This wall closes the front of the electrics box on a tracked snow blower. Ahead of it is an open well where snow melts; behind it are batteries and controllers.

Take x rearward, y from the middle and z up from the ground. The wall's front face is at x 1084. It stands on the floor at z 152, between side plates at y ±297. Inside each side plate a 5 mm doubler, which carries the head's pivot and a travel gearbox, is welded to the wall's front face up to z 290. A lid lies on top with its underside at z 618 and is held by M8 screws at x 1100, y ±272, in nuts that are welded under the wall's top flange.

Leads pass through in sealed glands. At z 185 there are M20 glands at y -190, 55, 95 and 190, and an M25 at y 142. Two M25 conduit glands sit at y 40, z 570 and y -14, z 552. Leave two M6 clearance holes at y 260, z 575 and y 146, z 571. Volume: 300 a year.

A panel 594 mm wide and 466 mm high that carries glands and a lid, and braces the doublers in its own plane, can be thin. I use 2 mm mild steel, laser cut, folded once and welded to floor and sides.

The top edge turns 26 mm rearward, into the box. That flange gives the lid a seat, stiffens the wall's upper edge and holds the two 9 mm screw holes. Their edges stand 7.5 mm clear of the bend, and 2 mm sheet with a 2 mm inside radius asks for about 6, so they are laser cut with the other holes and stay round.

Gland holes are 0.4 mm over their thread, enough to pass it while the nut and seal still cover the edge.

No lead uses the two M6 holes. Left open, a 6.6 mm hole there would let spray and blown snow in above the controllers, so I blank each with an M6 x 12 flange bolt and nut.

The part in build123d (millimetres):

```python
"""Box wall."""

import math
from build123d import *

CLEAR = {3: 3.4, 4: 4.5, 5: 5.5, 6: 6.6, 8: 9, 10: 11, 12: 13, 16: 16.5}
HULL_Y, HULL_T = 300, 3
HULL_IN = HULL_Y - HULL_T
BOX_TOP = 620
WALL_T, LID_T, WALL_X, WALL_FLANGE = 2, 2, 1084, 26
FLOOR_LOW = 150
FLOOR_TOP = FLOOR_LOW + WALL_T
LID_SCREWS = [(x, y) for x in (1100, 1291) for y in (-272, 272)]
WALL_BOLT, WALL_HOLE = (260, 575), (146, 571)  # each is blanked with an M6 x 12 flange bolt and nut
GLANDS = [(40, 570), (-14, 552)]
WALL_GLANDS = {"left motor": (20, -190), "starter minus": (20, 55), "starter plus": (20, 95), "generator": (25, 142), "right motor": (20, 190)}
WALL_GLAND_Z = 185


def polar(radius, angle, centre=(0, 0)):
    return centre[0] + radius * math.cos(math.radians(angle)), centre[1] + radius * math.sin(math.radians(angle))


def heading(a, b):
    return math.degrees(math.atan2(b[1] - a[1], b[0] - a[0]))


def across(x):
    """The plane at x that y and z are sketched on; it faces +x."""
    return Plane.YZ.offset(x)


def shifted(points, by):
    """A run of points moved to its left, with mitred corners."""
    ways = [heading(a, b) for a, b in zip(points, points[1:])]
    turns = [(b - a + 180) % 360 - 180 for a, b in zip([ways[0], *ways], [*ways, ways[-1]])]
    return [polar(by / math.cos(math.radians(turn / 2)), way + turn / 2 + 90, p) for p, way, turn in zip(points, [ways[0], *ways], turns)], turns


class Outline(BaseSketchObject):
    """A polygon; a corner (x, y, r) is rounded with r."""

    def __init__(self, *corners, mode=Mode.ADD):
        runs = []
        for before, corner, after in zip(corners[-1:] + corners[:-1], corners, corners[1:] + corners[:1]):
            p, radius = Vector(*corner[:2]), corner[2] if len(corner) > 2 else 0
            u, v = (Vector(*before[:2]) - p).normalized(), (Vector(*after[:2]) - p).normalized()
            half = math.acos(max(u.dot(v), -1)) / 2
            leg = radius / math.tan(half)
            runs.append([p + u * leg, p + (u + v).normalized() * (radius / math.sin(half) - radius), p + v * leg] if radius else [p])
        edges = []
        for run, following in zip(runs, runs[1:] + runs[:1]):
            if len(run) == 3:
                edges.append(Edge.make_three_point_arc(*run))
            if (following[0] - run[-1]).length > 1e-6:
                edges.append(Edge.make_line(run[-1], following[0]))
        face = Face(Wire(edges))
        super().__init__(face if face.normal_at().Z > 0 else -face, mode=mode)


class Folded(Outline):
    """The section of folded sheet: one face runs through the points and the metal lies to its left.
    Bends have an inside radius of one thickness, or of a point's third number."""

    def __init__(self, points, thickness, mode=Mode.ADD):
        other, turns = shifted(points, thickness)
        inside = [p[2] if len(p) > 2 else thickness for p in points]
        face = lambda line, way: [(*p[:2], (r + thickness * (turn * way > 0)) * (abs(turn) > 1e-6)) for p, r, turn in zip(line, inside, turns)]
        super().__init__(*face(points, 1), *face(other, -1)[::-1], mode=mode)


def rod(start, end, diameter, edge=0, mode=Mode.ADD):
    """A cylinder by its ends, the far one rounded with edge, into the part in hand."""
    way = Vector(end) - Vector(start)
    cylinder = Solid.make_cylinder(diameter / 2, way.length, Plane(start, z_dir=way))
    add(cylinder.fillet(edge, [cylinder.edges().sort_by(Axis(start, way))[-1]]) if edge else cylinder, mode=mode)


def runs(wheels):
    """The straight runs (from, to, heading) of a belt that goes anticlockwise round wheels (x, y, r); a negative r presses from outside."""
    found = []
    for a, b in zip(wheels, wheels[1:] + wheels[:1]):
        way = heading(a, b) - math.degrees(math.asin((b[2] - a[2]) / math.dist(a[:2], b[:2])))
        found.append((polar(a[2], way - 90, a), polar(b[2], way - 90, b), way))
    return found


TOP_FLANGE = BOX_TOP - LID_T


def box_wall(section, screws):
    with BuildPart() as wall:
        with BuildSketch(Plane.XZ):
            Folded(section, WALL_T)
        extrude(amount=HULL_IN, both=True)
        for x, y in screws:
            rod((x, y, TOP_FLANGE - WALL_T), (x, y, TOP_FLANGE), CLEAR[8], mode=Mode.SUBTRACT)
    return wall.part


with BuildPart() as wall:
    add(box_wall([(WALL_X + WALL_FLANGE, TOP_FLANGE), (WALL_X, TOP_FLANGE), (WALL_X, FLOOR_TOP)], LID_SCREWS[:2]))
    with BuildSketch(across(WALL_X)):
        with Locations(*GLANDS):
            Circle(25.4 / 2)
        for size, y in WALL_GLANDS.values():
            with Locations((y, WALL_GLAND_Z)):
                Circle(size / 2 + 0.2)
        with Locations(WALL_BOLT, WALL_HOLE):
            Circle(CLEAR[6] / 2)
    extrude(amount=WALL_T, mode=Mode.SUBTRACT)

result = wall.part
```
